A 3 mm hose and four thin wires run down the axis of a turning arm and twist with it, 165 degrees each way. This part holds their lower end still.

- Datum: the arm's axis, and the underside of a motor plate as z = 0.
- Fixing: two M3 threads in that underside, at x = 27.5 mm, y = ±6 mm.
- The hose and wires are tied 128 mm below the plate, about 14 mm from the axis. This leaves them 250 mm to twist in.
- A sensor lead is tied 45 mm below the plate, on the side away from the axis, to keep it off the gears.
- Motors stand on both sides, at y = 17 mm and y = −15 mm.
- Loads are a few newtons. 100 a year.

Two tie points under a flat plate need only a strip with a foot. I laser-cut it from 1.5 mm 5052-H32 sheet, which takes the 1.5 mm inside bend without cracking, and fold it once.

The leg hangs 16 mm from the axis and is 136 mm long, so 4.5 mm of sheet remains below the lower tie's slots. At 22 mm wide it clears the nearer motor by 4 mm. The 17 mm foot points away from the axis and takes the two M3 screws.

Each tie point is a pair of slots, 7 × 3 mm, with a 5 mm bridge between them. A cable tie loops round the bridge and can hold a bundle on either face: the twisting one toward the axis, the sensor lead on the other side. No separate tie mounts are needed.

The model, in OpenSCAD:

```openscad
// Cable stay. Holds the foot of the hose and wires that twist with the arm, and keeps the sensor's lead off the gears.
// x = 0 is the leg's face toward the arm's axis, 16 mm from that axis; +x points away from it. z = 0 is the motor plate's underside.

$fn = 96;

CLEARANCE = 3.4;  // M3
SHEET = 1.5;
STAY_W = 22;
STAY_L = 136;
STAY_FOOT = 17;
STAY_TIES = [45, 128];
STAY_SLOT = [7, 3];  // overall length, width
STAY_BRIDGE = 5;
STAY_SCREW_X = 11.5;
STAY_SPAN = 12;
eps = 0.01;

function arc(centre, r, from, to, steps = $fn / 4) =
    [for (i = [0:steps])
        let (a = from + (to - from) * i / steps)
        centre + r * [cos(a), sin(a)]];

module section() {
    bend = [2 * SHEET, -2 * SHEET];
    polygon(concat(
        [[0, -STAY_L]],
        arc(bend, 2 * SHEET, 180, 90),
        [[STAY_FOOT, 0], [STAY_FOOT, -SHEET]],
        arc(bend, SHEET, 90, 180),
        [[SHEET, -STAY_L]]
    ));
}

module slot(length, width) {
    hull()
        for (side = [-1, 1])
            translate([0, side * (length - width) / 2])
                circle(d = width);
}

difference() {
    rotate([90, 0, 0])
        linear_extrude(STAY_W, center = true)
            section();

    // a bridge for each tie
    translate([-eps, 0, 0])
        rotate([90, 0, 90])
            linear_extrude(SHEET + 2 * eps)
                for (drop = STAY_TIES, side = [-1, 1])
                    translate([side * (STAY_BRIDGE + STAY_SLOT[1]) / 2, -drop])
                        slot(STAY_SLOT[0], STAY_SLOT[1]);

    // clearance holes for the screws
    for (side = [-1, 1])
        translate([STAY_SCREW_X, side * STAY_SPAN / 2, -SHEET - eps])
            cylinder(d = CLEARANCE, h = SHEET + 2 * eps);
}
```
